This is the link between the shoulder and the elbow of a palletizing arm that lifts 50 kg cartons.

- The two joint axes are parallel and 970 mm apart; distances are from the shoulder's.
- Shoulder end: a socket with its mouth at 123 mm, bore 180 mm, 18 mm deep, 200 mm outside. It has holes for 24 radial M6 screws, 9 mm inside the mouth, and two opposite 6 mm dowels, on a line square to the joint axis and to the tube.
- Elbow end: a socket with its mouth at 865 mm, bore 136 mm, 16 mm deep, 152 mm outside. It has 20 radial M5 screws, 8 mm inside, and two 5 mm dowels, on a line parallel to the first.
- Bending at full reach: 1,460 N m at the shoulder axis, 1,200 at 300 mm, 1,030 at 490 mm; twist about 60 N m.
- Four lines up to 8 mm thick pass inside. IP54 at both ends. A silicone band round each socket covers its screws and dowels; the outside sizes above include it.
- Its own weight loads the shoulder motor, so keep it light.
- 200 a year.

A closed round tube suits bending from any side plus twist, and it hides the lines. Its ends must grow to 200 and 152 mm while the middle can stay slim, so it is sand cast in A356 on a core. A welded tube with two turned ends would put seams where the bending is highest, and a die would not pay at 200 a year.

The wall is 6 mm. At 300 mm from the shoulder the tube is 124 mm across, and 1,200 N m over 62,600 mm³ gives 19 MPa. From there it flares gently to both sockets, without a sharp step.

Each end has a turned spigot, 0.1 mm under its socket's bore, with walls of 13 and 11 mm so that the radial screws find full threads. A groove in each spigot takes an O-ring of 2 mm cord. Only the spigots, grooves and holes are machined. The dowel holes are reamed together with the socket, so the pair fits without play.

The model, in FreeCAD:

```python
"""Upper arm. The shoulder's axis is x, and z runs from it to the elbow."""

import math

import FreeCAD as App
import Part
from FreeCAD import Vector

UPPER_ARM = 970
SPIGOT_PLAY = 0.1
LEAD_IN = 0.5
JOINT_TABLE = {  # large, medium, small
    "branch": (123, 105, 84),  # from the joint's axis to the socket's mouth
    "spigot_d": (180, 136, 106),  # link to link
    "spigot_l": (18, 16, 16),
    "rim": (13, 11, 9),
    "socket_screws": ((24, 6, 20), (20, 5, 16), (12, 5, 12)),  # count, thread, length: enough for friction to carry the arm's moment
    "socket_dowel": ((6, 16), (5, 14), (4, 12)),  # two clock each link and take its torque; their holes are reamed through socket and spigot together, and the pair is marked
}
O_CORD, O_GROOVE = 2, (1.5, 2.7, 1.5)  # the groove: under the bore, wide, from the mouth


class Size:
    """One column of the joint table."""

    def __init__(self, column):
        self.branch = JOINT_TABLE["branch"][column]
        self.spigot_d = JOINT_TABLE["spigot_d"][column]
        self.spigot_l = JOINT_TABLE["spigot_l"][column]
        self.rim = JOINT_TABLE["rim"][column]
        self.socket_screws = JOINT_TABLE["socket_screws"][column]
        self.socket_dowel = JOINT_TABLE["socket_dowel"][column]


LARGE = Size(0)
MEDIUM = Size(1)
UPPER_ARM_ROWS = ((100, LARGE.branch), (84, 154), (69, 205), (62, 300), (61, 490), (63, 700), (68, 795), (76, UPPER_ARM - MEDIUM.branch))
LINK_WALL = 6


def o_groove(bore, mouth, way):
    """Root diameter and both walls of an O-ring's groove, in a spigot that enters this bore at z = mouth; the cord is squeezed by a quarter."""
    deep, wide, land = O_GROOVE
    return round(bore - 2 * deep), mouth + way * land, mouth + way * (land + wide)


def groove_ring(root, start, end):
    base, wide = Vector(0, 0, min(start, end)), abs(end - start)
    return Part.makeCylinder(root / 2 + O_CORD, wide, base).cut(Part.makeCylinder(root / 2, wide, base))


def radial(d, count, z, start):
    spots = []
    for k in range(count):
        angle = math.radians(start + k * 360 / count)
        out = Vector(math.cos(angle), math.sin(angle), 0)
        spots.append((out * (d / 2) + Vector(0, 0, z), -out))
    return spots


def dowel_holes(j, d, z, depth, turn=0):
    return [Part.makeCylinder(j.socket_dowel[0] / 2, depth, p, way) for p, way in radial(d, 2, z, turn)]


def spigot_holes(j, z, turn=0):
    count, m, _ = j.socket_screws
    screws = [Part.makeCylinder(m / 2, j.rim + 1, p, way) for p, way in radial(j.spigot_d, count, z, 180 / count)]
    return screws + dowel_holes(j, j.spigot_d, z, j.rim + 1, turn)


def flared(rows, start, end):
    """A turned solid whose side runs through rows (radius, z) with a wide blend at each, closed by the corners before and after it."""
    rows, start, end = [[Vector(r, 0, z) for r, z in points] for points in (rows, start, end)]
    bottom, top = Vector(0, 0, start[0].z), Vector(0, 0, end[-1].z)
    edges = Part.makePolygon([bottom, *start, rows[0]]).Edges
    tip = rows[0]
    for last, corner, following in zip(rows, rows[1:], rows[2:]):
        before, after = corner - last, following - corner
        lead = 0.45 * min(before.Length, after.Length)
        a = corner - before * (lead / before.Length)
        b = corner + after * (lead / after.Length)
        # the blend's middle is the incentre of its ends and the corner
        chord = (b - a).Length
        middle = ((a + b) * lead + corner * chord) * (1 / (2 * lead + chord))
        edges += [Part.LineSegment(tip, a).toShape(), Part.Arc(a, middle, b).toShape()]
        tip = b
    edges.append(Part.LineSegment(tip, rows[-1]).toShape())
    edges += Part.makePolygon([rows[-1], *end, top, bottom]).Edges
    return Part.Face(Part.Wire(edges)).revolve(Vector(0, 0, 0), Vector(0, 0, 1), 360)


def link_room(rows, bores, tips):
    """The core of a tube: an even wall that runs out into the bores of its two spigots."""
    inside = [(bores[0] / 2, rows[0][1] + 8), *[(min(r - LINK_WALL - 1 * (k == 0), max(bores) / 2 - 1), z) for k, (r, z) in enumerate(rows[1:-1])], (bores[1] / 2, rows[-1][1] - 8)]
    return flared(inside, [(bores[0] / 2, tips[0])], [(bores[1] / 2, tips[1])])


def spigot(d, root, tip):
    r, way = (d - SPIGOT_PLAY) / 2, 1 if tip > root else -1
    return [(r, root), (r, tip - way), (r - 1, tip)]


def upper_arm_holes():
    return spigot_holes(LARGE, LARGE.branch - LARGE.spigot_l / 2, 90) + spigot_holes(MEDIUM, UPPER_ARM - MEDIUM.branch + MEDIUM.spigot_l / 2, 90)


rows = UPPER_ARM_ROWS
spigots = (LARGE.spigot_d, MEDIUM.spigot_d)  # diameters at the two ends
bores = (LARGE.spigot_d - 2 * LARGE.rim, MEDIUM.spigot_d - 2 * MEDIUM.rim)
tips = (LARGE.branch - LARGE.spigot_l + LEAD_IN, UPPER_ARM - MEDIUM.branch + MEDIUM.spigot_l - LEAD_IN)
grooves = (o_groove(LARGE.spigot_d, rows[0][1], -1), o_groove(MEDIUM.spigot_d, rows[-1][1], 1))
holes = upper_arm_holes()

tube = flared(rows, spigot(spigots[0], rows[0][1], tips[0])[::-1], spigot(spigots[1], rows[-1][1], tips[1]))
tube = tube.cut(link_room(rows, bores, tips))
for groove in grooves:
    tube = tube.cut(groove_ring(*groove))
tube = tube.cut(holes)

result = tube.removeSplitter()
Part.show(result)
```
